- Keeps hair and grit from creeping along a turning brush roller to its bearings. One sits at each end, so 200,000 a year are needed.
- It turns with the roller, at 1,100 rpm.
- Seat at both ends: a round collar, 10.3 mm across and 2.4 mm long, in front of a flange 24 mm across.
- Driven end: a fixed face stands 2.3 mm from the flange, with a 17.5 mm opening that leads to the bearing. The roller has up to 0.7 mm of end play toward that face, and as much away from it.
- Free end: the nearest fixed wall is 6.4 mm from the flange.
- It should add no steady drag; an occasional touch must do no harm.
- Dry dust, hair, now and then a damp floor.
- The owner pulls the roller out for cleaning, so the part must stay on it.

The driven end decides the size, as its bearing lies behind an open hole. An outside diameter of 20 mm overlaps the 17.5 mm opening by 1.25 mm all round and stays within the flange.

With 2 mm of thickness, a slit of 0.3 mm remains. Hair has to find its way through that, yet the washer does not drag while the roller keeps its place. A push toward the driven end can take up the 0.7 mm of play: the washer then rubs on the face, squeezed by up to 0.4 mm, until the push ends. A push the other way opens the slit to as much as 1 mm, and hair gets past more easily for as long as the roller stays there. A thicker washer would close that gap, but would drag steadily with the roller in its place. Felt suits such a narrow gap: if the roller shifts or grit gets in, the fibres give way and catch the dirt.

The 10 mm hole is 0.3 mm smaller than the collar, so the washer holds by its own stretch and comes out with the roller.

At the free end the wall is too far away for a seal. There the same washer only blocks hair that creeps along the collar.

A flat ring without fine detail is die cut from 2 mm sheet.

The part in CadQuery (millimetres):

```python
"""Felt washer."""

import cadquery as cq

FELT = (20, 10, 2)

result = cq.Workplane("XY").circle(FELT[0] / 2).circle(FELT[1] / 2).extrude(FELT[2])
```
